Everything above a robot's base turns on this ring, which joins the swing reducer's case to the frame; 800 a year. Heights are from the floor, angles from the rear. The case has a 370 mm body and a flange whose top lies at 275 mm, with eighteen M12 screws rising on a 202 mm radius from 10° and a clocking pin at 0°. The frame's face lies at 412 mm, with a 462 mm spigot 7 mm deep, M12 threads on a 256 mm radius every 18° except at 180°, and 12 mm pins on 257 mm at ±81°. A 40 mm stop pin hangs at 180°, 276 mm out, and takes 80 kN near height 240; an M10 set screw holds it by a waist at height 368. The ring sees 20 kN m of tilt and 7,840 N m of torque. From 337 mm up, gears in oil need 190 mm radius inside; below 252 mm a lug on the base limits the outside to 239 mm. At the swing's zero an 8 mm gauge pin passes through that lug into the ring, at 0° and height 238.

A closed ring with an inner ledge and an outer rim is natural work for a core, so it is sand cast in ductile iron and machined.

The 33 mm ledge takes the case's screws in blind threads 20 mm deep, so none opens the oil room. At about 70 kN preload and 0.15 friction they hold 18 × 10.5 × 0.202 = 38 kN m, far above the peak.

The rim is 22 mm thick at the spot faces under the screw heads. Eighteen ribs between the screws carry the tilt into a wall of about 15 mm. An O-ring groove lies inside the screw circle.

At 180° a 76 mm boss replaces the missing screw and holds the stop pin in a bore 72 mm long.

The part in build123d (millimetres):

```python
"""Swing housing."""

import math
from collections import namedtuple
from functools import cache
from build123d import *

STOCK = 3  # on the machined faces of castings
DRAFT = 1.5
LEAD_IN = 1  # on bores and spigots
DOWEL_PRESS = 0.02
CORD, GROOVE_DEPTH, GROOVE_WIDTH = 3, 2.4, 4  # O-rings are squeezed by a fifth
DOWEL, DOWEL_LENGTH = 8, 20  # a spigot centres each bolted joint from the base to the tool flange, and a diamond pin clocks it
GAUGE = 8  # a gauge pin passes through a pair of reamed holes across each joint when it stands at its zero
PITCH = {3: 0.5, 4: 0.7, 5: 0.8, 6: 1, 8: 1.25, 10: 1.5, 12: 1.75, 16: 2, 20: 2.5, 24: 3}
CORE_HOLE = {3: 2.5, 4: 3.3, 5: 4.2, 6: 5, 8: 6.8, 10: 8.5, 12: 10.2, 16: 14, 20: 17.5, 24: 21}
CLEARANCE = {3: 3.4, 4: 4.5, 5: 5.5, 6: 6.6, 8: 9, 10: 11, 12: 13.5, 16: 17.5, 20: 21}
X, Y, Z = Vector(1, 0, 0), Vector(0, 1, 0), Vector(0, 0, 1)


def polar(r, angle, at=(0, 0)):
    return at[0] + r * math.cos(math.radians(angle)), at[1] + r * math.sin(math.radians(angle))


def ring(r, count, start=0, at=(0, 0)):
    return [polar(r, start + 360 * k / count, at) for k in range(count)]


def heading(a, b):
    return math.degrees(math.atan2(b[1] - a[1], b[0] - a[0]))


def point(axis, level, spot=(0, 0)):
    """A spot on the plane across an axis: (y, z) across X, (x, z) across Y, (x, y) across Z."""
    a, b = spot
    return Vector(level, a, b) if axis.X else Vector(a, level, b) if axis.Y else Vector(a, b, level)


def facing(out, level, spot=(0, 0), x_dir=None):
    return Location(Plane(point(out, level, spot), x_dir=x_dir or (Y if out.X else X), z_dir=out))


def cornered(corners):
    """The circles (a, b, radius) that round a polygon's corners; a hollow corner has a negative radius."""
    circles = []
    for before, here, after in zip(corners[-1:] + corners[:-1], corners, corners[1:] + corners[:1]):
        way = heading(before, here)
        turn = (heading(here, after) - way + 180) % 360 - 180
        r = math.copysign(here[2], turn) if len(here) > 2 else 0
        circles.append((*polar(r / math.cos(math.radians(turn / 2)), way + turn / 2 + 90, here), r))
    return circles


def belt(circles, inset=0):
    """The face inside lines and arcs laid anticlockwise round circles."""
    circles = [(a, b, r - inset) for a, b, r in circles]
    if len(circles) == 1:
        return Face(Wire.make_circle(circles[0][2], Plane((*circles[0][:2], 0))))
    pairs = list(zip(circles, circles[1:] + circles[:1]))
    normals = [heading(c, d) - math.degrees(math.acos((c[2] - d[2]) / math.dist(c[:2], d[:2]))) for c, d in pairs]
    edges = []
    for (c, d), came, goes in zip(pairs, normals[-1:] + normals[:-1], normals):
        if c[2]:
            sweep = (goes - came) % 360 - (360 if c[2] < 0 else 0)
            edges.append(Edge.make_three_point_arc(*(polar(c[2], came + sweep * t, c) for t in (0, 0.5, 1))))
        edges.append(Edge.make_line(polar(c[2], goes, c), polar(d[2], goes, d)))
    return Face(Wire(edges))


def slab(circles, axis, a, b, draft=0, edge=0, inset=0):
    """An outline drawn along an axis from a to b, narrowing by the draft, with its edge at b rounded."""
    with BuildPart() as p:
        extrude(belt(circles, inset), amount=abs(b - a), taper=draft)
        if edge:
            fillet(p.faces().sort_by(Axis.Z)[-1].edges(), edge)
    plane = Plane.YZ if axis.X else Plane.XZ if axis.Y else Plane.XY
    solid = p.part if (b > a) != bool(axis.Y) else p.part.mirror(Plane.XY)
    return Location(point(axis, a)) * plane.location * solid


def spun(profile, axis=Z, at=(0, 0)):
    """A profile of (radius, height) or (radius, height, corner radius), revolved."""
    with BuildPart() as p:
        revolve(Plane.XZ * belt(cornered(profile)), Axis.Z)
    return facing(axis, 0, at) * p.part


def rod(d, axis, a, b, at=(0, 0)):
    return Solid.make_cylinder(d / 2, abs(b - a), Plane(point(axis, min(a, b), at), z_dir=axis))


def blend(radius, solids):
    """Adds solids to the part that is being built, and rounds the corners where they meet it."""
    add(solids)
    fillet(edges(Select.NEW), radius)


Holes = namedtuple("Holes", "kind d depth out level spots pitch", defaults=(0,))
Seat = namedtuple("Seat", "d out level height open island spots lead", defaults=(0, 0, [(0, 0)], 0))  # a round face or bore; open: the hole that is there already
Groove = namedtuple("Groove", "d out level height spots", defaults=([(0, 0)],))  # for a circlip in a bore
Flat = namedtuple("Flat", "circles out level height width")  # a face of any outline, cut so wide from its rim


def bore(d, out, level, depth, **more):
    return Seat(d, out, level, depth + 1, lead=LEAD_IN, **more)


def spot_faces(d, holes, height=STOCK + 1):
    return Seat(d, holes.out, holes.level, height, spots=holes.spots)


def o_ring_groove(d, out, face, **more):
    return Seat(d + 2 * GROOVE_WIDTH, out, face - GROOVE_DEPTH * sum(out), CORD, island=d, **more)


def tapped(size, depth, out, level, spots, pitch=0):
    return Holes("tap", size, depth, out, level, spots, pitch or PITCH[size])


def clear(size, depth, out, level, spots):
    return Holes("drill", CLEARANCE[size], depth + 1, out, level, spots)


def reamed(d, depth, out, level, spots):
    return Holes("ream", d, depth, out, level, spots)


def dowel_holes(out, level, spots, press=0):
    return reamed(DOWEL - press, DOWEL_LENGTH / 2 + 2, out, level, spots)


def gauge_hole(depth, out, level, spot):
    return reamed(GAUGE, depth, out, level, [spot])


def pilot(holes):
    """Diameter and depth of the drill that goes first."""
    if holes.kind == "tap":
        return CORE_HOLE[holes.d] if holes.pitch == PITCH[holes.d] else holes.d - holes.pitch, holes.depth + 3 * holes.pitch
    if holes.kind == "ream":
        return round(holes.d) - (0.2 if holes.d <= 13 else 0.5), holes.depth
    return holes.d, holes.depth


def cutter(feature):
    if isinstance(feature, Groove):
        return rod(feature.d, Z, 0, feature.height)
    if isinstance(feature, Seat):
        r, inner, top, flare = feature.d / 2, feature.island / 2, feature.height, feature.lead + 1
        mouth = [(r, top), (inner - flare, top), (inner, top - flare)] if inner else [(r, top - flare), (r + flare, top), (0, top)]
        return spun([(inner, 0), (r, 0), *(mouth if feature.lead else [(r, top), (inner, top)])])
    d, depth = pilot(feature)
    steps = dict.fromkeys([(feature.d / 2, -feature.depth), (d / 2, -feature.depth), (d / 2, -depth)])
    return spun([(0, STOCK), (feature.d / 2, STOCK), *steps, (0, -depth - 0.3 * d)])


def machine(*features):
    """Cuts seats, faces and holes from the part that is being built."""
    faces = [slab(f.circles, f.out, f.level, f.level + f.height * sum(f.out)) for f in features if isinstance(f, Flat)]
    seats, holes = ([at * tool for f in features if isinstance(f, kind) for tool in [cutter(f)] for at in places(f)] for kind in ((Seat, Groove), Holes))
    for tools in (faces + seats, holes):
        if tools:
            add(tools, mode=Mode.SUBTRACT)


def places(feature, lift=0):
    return [facing(feature.out, feature.level + lift * sum(feature.out), spot) for spot in feature.spots]


BACKLASH = 0.04
Gear = namedtuple("Gear", "module teeth shift low high thinning", defaults=(BACKLASH,))
Reducer = namedtuple("Reducer", "body flange carrier size throw bore sun planet case_r case_count carrier_r carrier_count screw dowel")
SWING_REDUCER = Reducer(370, 436, 310, 1, 2.5, 106, Gear(2, 64, 0, 103, 124), Gear(2, 56, 0, 104, 122), 202, 18, 140, 18, 12, (140, 0))
CASE_DOWEL = (SWING_REDUCER.case_r, 0)


def flange_levels(reducer):
    return round(47 * reducer.size), round(75 * reducer.size)


def case_bolts(reducer, at=(0, 0)):
    return ring(reducer.case_r, reducer.case_count, 180 / reducer.case_count, at)


SWING_Z = 200
GAUGE_1_Z = 238
PLATE_LOW = 412
LEDGE_Z, LEDGE = SWING_Z + flange_levels(SWING_REDUCER)[1], 33
SWING_RIM, SWING_PILOT, SWING_RIBS = 22, 462, 20
SWING_BOLTS = [spot for spot in ring(256, SWING_RIBS) if spot[0] > -255]
STOP_PIN_SPOT, STOP_PIN_D, STOP_BOSS_R, STOP_BOSS_Z = (-276, 0), 40, 38, 340
STOP_SCREW = tapped(10, 20, -X, STOP_PIN_SPOT[0] - STOP_BOSS_R + 1.5, [(0, STOP_BOSS_Z + 28)])
FRAME_DOWEL, FRAME_DOWELS = (12, 22, 22), [polar(257, angle) for angle in (81, -81)]  # both guide the frame as it comes down; only the first clocks it
SWING_GROOVE = o_ring_groove(475, Z, PLATE_LOW)
SWING_CASE_THREADS = tapped(12, 20, -Z, LEDGE_Z, case_bolts(SWING_REDUCER))  # blind, so that no screw enters the oil room
FRAME_SCREWS = clear(12, SWING_RIM, -Z, PLATE_LOW - SWING_RIM, SWING_BOLTS)
SWING_RIM_CUTS = [
    Seat(586, Z, PLATE_LOW, STOCK + 1, open=450),
    Seat(2 * STOP_BOSS_R + 8, Z, PLATE_LOW, STOCK + 1, spots=[STOP_PIN_SPOT]),
    bore(SWING_PILOT, Z, PLATE_LOW - 9, 9, open=450),
    bore(STOP_PIN_D, Z, STOP_BOSS_Z - 1, PLATE_LOW - STOP_BOSS_Z + 1, spots=[STOP_PIN_SPOT]),
    SWING_GROOVE,
]
LEDGE_CUTS = [
    Seat(440, -Z, LEDGE_Z, STOCK + 1, open=360),
    bore(SWING_REDUCER.body, -Z, LEDGE_Z + LEDGE + 1, LEDGE + 1, open=360),
]
FRAME_SCREW_SEATS = spot_faces(24, FRAME_SCREWS)
SWING_HOLES = [SWING_CASE_THREADS, dowel_holes(-Z, LEDGE_Z, [CASE_DOWEL], DOWEL_PRESS), STOP_SCREW, reamed(FRAME_DOWEL[0] - DOWEL_PRESS, 22.5, Z, PLATE_LOW, FRAME_DOWELS), gauge_hole(12, X, 233, (0, GAUGE_1_Z))]


@cache
def swing_housing_casting():
    top, rim, ledge = PLATE_LOW + STOCK, PLATE_LOW - SWING_RIM - STOCK, LEDGE_Z + LEDGE
    with BuildPart() as p:
        add(spun([(0, SWING_Z), (232, SWING_Z, 4), (235, 296), (241, 308, 6), (243, rim), (274, rim, 4), (275, top), (0, top)]))
        rib = slab([(225, 0, 17), (257, 0, 17)], Z, rim + 2, 314, 3, 9)
        with PolarLocations(0, SWING_RIBS - 2, 180 + 540 / SWING_RIBS, 360 - 720 / SWING_RIBS):
            add(rib)
        blend(4, slab([(*STOP_PIN_SPOT, STOP_BOSS_R), (-215, 0, 52)], Z, top, STOP_BOSS_Z, DRAFT, 2))
        add(spun([(0, SWING_Z), (224, SWING_Z), (222, LEDGE_Z - STOCK), (182, LEDGE_Z - STOCK), (181, ledge), (225, ledge, 5), (228, top), (0, top)]), mode=Mode.SUBTRACT)
    return p.part


with BuildPart() as p:
    add(swing_housing_casting())
    machine(*SWING_RIM_CUTS, *LEDGE_CUTS, FRAME_SCREW_SEATS, FRAME_SCREWS, *SWING_HOLES)

result = p.part
```
